Water entering a ducted thruster meets the blunt front of its motor carrier. A fairing is needed there. Origin: the carrier's front face on the shaft axis; z forward, y up; mm.

- Carrier: 47 diameter. Pilot holes for two 2.9 × 16 tapping screws at x ±18, 12 deep.
- Bearing flange on that face: 28 diameter, 3 thick, with screw heads up to z 5.4.
- Turning at 6,500 rpm: a collar, 15 diameter, z 5.7 to 13.7, and a 6 shaft ending at z 14.7.
- Three 4.4 wires leave the face at radius 16.5, at 70°, 90° and 110° from the x axis, and bend upward at 14.5 radius: the middle one rises at z 27.9, the outer two at z 23.6.
- Water must reach the bearing behind.
- Flow up to about 9 m/s, with silt.
- Removable from the front.
- 240 a year.

The outside is a smooth ogive, 47 mm across at the base and 38 mm long. Inside it needs a stepped hollow and a side opening for the wires. Printing in PA12 makes both without a tool, and nylon stands the water.

The hollow fits round the bearing flange with 0.15 mm radial clearance, which centres the cone. It then narrows, but keeps more than 3 mm from the turning collar.

A slot 17.6 mm wide lets the three wires out at the top. It opens straight into the hollow, so no thin skin is left between them, and water reaches the bearing the same way.

The screw seats lie 8 mm above the base, leaving 8 mm of each 16 mm screw in the carrier. They are open to the side, because a closed counterbore would leave a thin wall on the curved surface.

CAD program (FreeCAD, mm):

```python
"""Nose cone. The carrier's front face is at z 4 here, so every z is 4 more than in the brief."""

import math
import FreeCAD as App
import Part
from FreeCAD import Vector

HUB_R = 23.5
BASE_FORE = 4
TUBE_FLANGE_D = 28
COLLAR_D = 15
NOSE_TIP, NOSE_SCREW_X, NOSE_SEAT_Z, NOSE_HEAD_ROOM, NOSE_KNEE_Z = 42, 18, 12, 6.2, 20
LEAD_R = 16.5
LEAD_D = 4.4
LEAD_BEND = 25
TAPPING_CLEAR = 3.2


def revolved(wire):
    return Part.makeSolid(Part.Face(wire).revolve(Vector(0, 0, 0), Vector(0, 0, 1), 360))


def turned(*outline):
    """A solid of revolution about z, from (radius, z) corners."""
    points = [Vector(r, 0, z) for r, z in outline]
    return revolved(Part.makePolygon(points + points[:1]))


def polar(radius, angles):
    return [(radius * math.cos(math.radians(a)), radius * math.sin(math.radians(a))) for a in angles]


def ogive(radius, base_z, tip_z):
    tip, centre, rim = Vector(0, 0, tip_z), Vector(0, 0, base_z), Vector(radius, 0, base_z)
    curve = Part.BezierCurve()
    curve.setPoles([rim, Vector(radius, 0, (base_z + tip_z) / 2), Vector(radius / 2, 0, tip_z), tip])
    return revolved(Part.Wire([
        Part.makeLine(tip, centre),
        Part.makeLine(centre, rim),
        curve.toShape(),
    ]))


nose = ogive(HUB_R, BASE_FORE, NOSE_TIP)
nose = nose.cut(turned((0, BASE_FORE), (TUBE_FLANGE_D / 2 + 0.6, BASE_FORE), (TUBE_FLANGE_D / 2 + 0.15, BASE_FORE + 0.6), (TUBE_FLANGE_D / 2 + 0.15, NOSE_SEAT_Z - 2), (COLLAR_D / 2 + 3, NOSE_KNEE_Z), (0, 32)))

# the wires' way out
way_out = HUB_R - LEAD_R + LEAD_D
nose = nose.cut(Part.makeBox(4 * LEAD_D, 2 * way_out, LEAD_BEND, Vector(-2 * LEAD_D, HUB_R - way_out, BASE_FORE)))
# it opens into the hollow, under a blunt lip
nose = nose.cut(Part.makeBox(4 * LEAD_D, HUB_R, NOSE_KNEE_Z - BASE_FORE, Vector(-2 * LEAD_D, 0, BASE_FORE)))

for x, y in polar(NOSE_SCREW_X, (0, 180)):
    nose = nose.cut(Part.makeCylinder(TAPPING_CLEAR / 2, NOSE_TIP, Vector(x, y, NOSE_SEAT_Z - NOSE_TIP / 2)))

# the screws' seats are open to the side
half = NOSE_HEAD_ROOM / 2
outer_x = 2 * HUB_R - NOSE_SCREW_X
a = Vector(NOSE_SCREW_X, half, NOSE_SEAT_Z)
b = Vector(NOSE_SCREW_X, -half, NOSE_SEAT_Z)
arc = Part.Arc(a, Vector(NOSE_SCREW_X - half, 0, NOSE_SEAT_Z), b).toShape()
sides = Part.makePolygon([b, Vector(outer_x, -half, NOSE_SEAT_Z), Vector(outer_x, half, NOSE_SEAT_Z), a])
seat = Part.Face(Part.Wire([arc] + sides.Edges)).extrude(Vector(0, 0, NOSE_TIP))
for angle in (0, 180):
    nose = nose.cut(seat.rotated(Vector(0, 0, 0), Vector(0, 0, 1), angle))

result = nose.removeSplitter()
Part.show(result)
```
